- Keeps spray from two spinning disc brushes inside a scrub deck; each skirt closes one half of the deck's outline.
- The deck's steel rim follows two round ends of 144 mm outer radius, 270 mm between centres, joined by straights. It spans 62 to 84 mm above the floor with new brushes.
- Five M5 screws per half, 72 mm up: one on each straight, 24 mm from the deck's middle, and three round the end at 30, 90 and 150° from one straight's normal. A steel band clamps from outside.
- As the bristles wear, the whole deck sinks by up to 30 mm.
- Water, detergent, grit.
- 600 a year, plus spares.

This wears and gets replaced, so it should be a cheap flat strip. It is cut on a steel-rule die from 3 mm EPDM, which stands detergent, and takes its curve from the rim when the band is screwed on.

It hangs from 82 mm down to 4 mm above the floor: close enough to stop spray, without dragging while the brushes are new. When the deck has sunk 30 mm, 26 mm of rubber has to go somewhere. On the trailing straight it folds outward. Round the end a closed strip would buckle, so nine slits, 3 mm wide and 20° apart, part it into tongues that splay. They run up to 56 mm, which leaves 6 mm of whole rubber below the rim.

The leading side does not fold outward by itself: once the lip touches, the floor drags it inward as the machine drives, and the bristles, 135 mm in radius, run only 9 mm inside the rubber. Left so, the brush chews it. On that side the lip must be trimmed back to 4 mm above the floor for every 4 mm that the deck sinks, and new brushes need new skirts.

The five holes are 5.5 mm for the M5 screws.

The model, in CadQuery:

```python
"""Skirt. Slit below the rim, so that it splays as the brushes wear."""

import cadquery as cq

CLEAR = {3: 3.4, 4: 4.5, 5: 5.5, 6: 6.6, 8: 9, 10: 11, 12: 13}  # clearance holes
THICK = 5
BRUSH_X = 135
RIM_R = 139
RIM_Z = 62
SKIRT_SCREW_Z = 72
RUBBER_T = 3


def deck_strip(radius, thickness, z0, z1, hole):
    """Half of the deck's outline, outward from radius."""
    outer = radius + thickness
    strip = (
        cq.Workplane("XY", origin=(0, 0, z0))
        .moveTo(0.5, outer)
        .lineTo(BRUSH_X, outer)
        .threePointArc((BRUSH_X + outer, 0), (BRUSH_X, -outer))
        .lineTo(0.5, -outer)
        .lineTo(0.5, -radius)
        .lineTo(BRUSH_X, -radius)
        .threePointArc((BRUSH_X + radius, 0), (BRUSH_X, radius))
        .lineTo(0.5, radius)
        .close()
        .extrude(z1 - z0)
    )

    # one screw through each of the straights
    strip = strip.cut(
        cq.Workplane("XZ", origin=(24, 0, SKIRT_SCREW_Z))
        .circle(hole / 2)
        .extrude(RIM_R + 12, both=True)
    )

    # screws around the end, so many degrees from +y
    screw = (
        cq.Workplane("YZ", origin=(BRUSH_X, 0, SKIRT_SCREW_Z))
        .circle(hole / 2)
        .extrude(RIM_R + 12)
    )
    for a in (30, 90, 150):
        strip = strip.cut(screw.rotate((BRUSH_X, 0, 0), (BRUSH_X, 0, 1), 90 - a))
    return strip


slits = (
    cq.Workplane("XY", origin=(BRUSH_X, 0, 0))
    .polarArray(RIM_R + 6, -80, 160, 9)
    .rect(12, 3)
    .extrude(RIM_Z - 6)
)

result = deck_strip(RIM_R + THICK, RUBBER_T, 4, SKIRT_SCREW_Z + 10, CLEAR[5]).cut(slits)
```
